- Axle for one planet in the output stage of a servo gearhead. Three per unit, 4,500 a year.
- The planet's needle bearing has no inner ring: its needles roll straight on this part at 10 mm diameter.
- Datum: the outer face of the rear cheek. That cheek is 7 mm thick, needles run from 8.1 to 23.1 mm, and the front cheek has a blind seat of 9.99 mm from 24.2 to 29.2 mm, with a 2 mm vent through its floor.
- The axle lies 16.8 mm from the gearhead's axis. The rear cheek's rim is the 45 mm seat of a thin ball bearing, which must stay round.
- The rear cheek goes on last and is fixed to the front one.
- Load: 1,450 N across the middle, 2,900 N in bursts.

Needles rolling on the surface decide the material: 100Cr6, hardened to 61 HRC and ground to 10 mm. The blank is turned.

A 10 mm end in the rear cheek would leave 22.5 − 21.8 = 0.7 mm of steel under the ball bearing. So that end steps down to 6 mm, which leaves 2.7 mm.

The step also holds the pin. It stops on the floor of the front seat, and its shoulder stands 0.1 mm from the rear cheek, so it can't wander out whatever the press fits do.

An undercut, 0.8 mm wide at the surface and down to 5.6 mm, lets the wheel finish the thin end up to the shoulder. It is the weakest section. In a burst the rear cheek takes about 1,400 N, 3 mm away, which bends it to 240 MPa. Hardened bearing steel carries that easily.

The model, in CadQuery:

```python
"""Output pin. It stops on the floor of its seat, and the cheek shuts it in by its shoulder; its thin end leaves a wall under the cheek's bearing.

The pin stands on its own axis, and z counts from the gearmotor's zero toward the output: the rear cheek's outer face, the brief's datum, lies at z = 107.9 (CHEEK_Z).
"""

import math
import cadquery as cq

EDGE = 0.3  # broken edges
LEAD = 0.5  # lead-in chamfers

INPUT_WIDTH = 8
OUTPUT_WIDTH = 16
FLOAT = 0.1  # end play beside each planet
GEAR_WALL, THRUST_T = 92, 0.5
WASHER_T = 1
OUTPUT_NEEDLES = (10, 14, 15)
INPUT_RING_Z = GEAR_WALL + FLOAT + WASHER_T
INPUT_PLANET_Z = INPUT_RING_Z + FLOAT
CARRIER_Z = INPUT_PLANET_Z + INPUT_WIDTH + FLOAT + THRUST_T
CARRIER_T = 5.5
CARRIER_BEARING = (45, 58, 7)
CHEEK_Z = CARRIER_Z + CARRIER_T + THRUST_T + FLOAT
CHEEK_T = CARRIER_BEARING[2]
CAGE_BACK = CHEEK_Z + CHEEK_T
OUTPUT_PLANET_Z = CAGE_BACK + THRUST_T + FLOAT
CAGE_FLOOR = OUTPUT_PLANET_Z + OUTPUT_WIDTH + FLOAT + THRUST_T
PIN_SEAT_L = 5
PIN_END_D = 6
PIN_END_L = 6.5
UNDERCUT_W = 1
RELIEF = 0.2

PIN_FLOOR = CAGE_FLOOR + PIN_SEAT_L
PIN_SHOULDER = CAGE_BACK + FLOAT
PIN_TIP = PIN_SHOULDER - PIN_END_L

# the undercut is a round-bottomed groove, RELIEF deep in the thin end
undercut_r = UNDERCUT_W / 2
undercut_z = PIN_SHOULDER - undercut_r
undercut_half = math.sqrt(undercut_r**2 - (undercut_r - RELIEF) ** 2)

pin = (
    cq.Workplane("XZ")
    .moveTo(0, PIN_TIP)
    .lineTo(PIN_END_D / 2 - EDGE, PIN_TIP)
    .lineTo(PIN_END_D / 2, PIN_TIP + LEAD)
    .lineTo(PIN_END_D / 2, undercut_z - undercut_half)
    .threePointArc(
        (PIN_END_D / 2 - RELIEF, undercut_z),
        (PIN_END_D / 2, undercut_z + undercut_half),
    )
    .lineTo(PIN_END_D / 2, PIN_SHOULDER)
    .lineTo(OUTPUT_NEEDLES[0] / 2, PIN_SHOULDER)
    .lineTo(OUTPUT_NEEDLES[0] / 2, PIN_FLOOR - LEAD)
    .lineTo(OUTPUT_NEEDLES[0] / 2 - EDGE, PIN_FLOOR)
    .lineTo(0, PIN_FLOOR)
    .close()
    .revolve(360, (0, 0), (0, 1))
)

result = pin
```
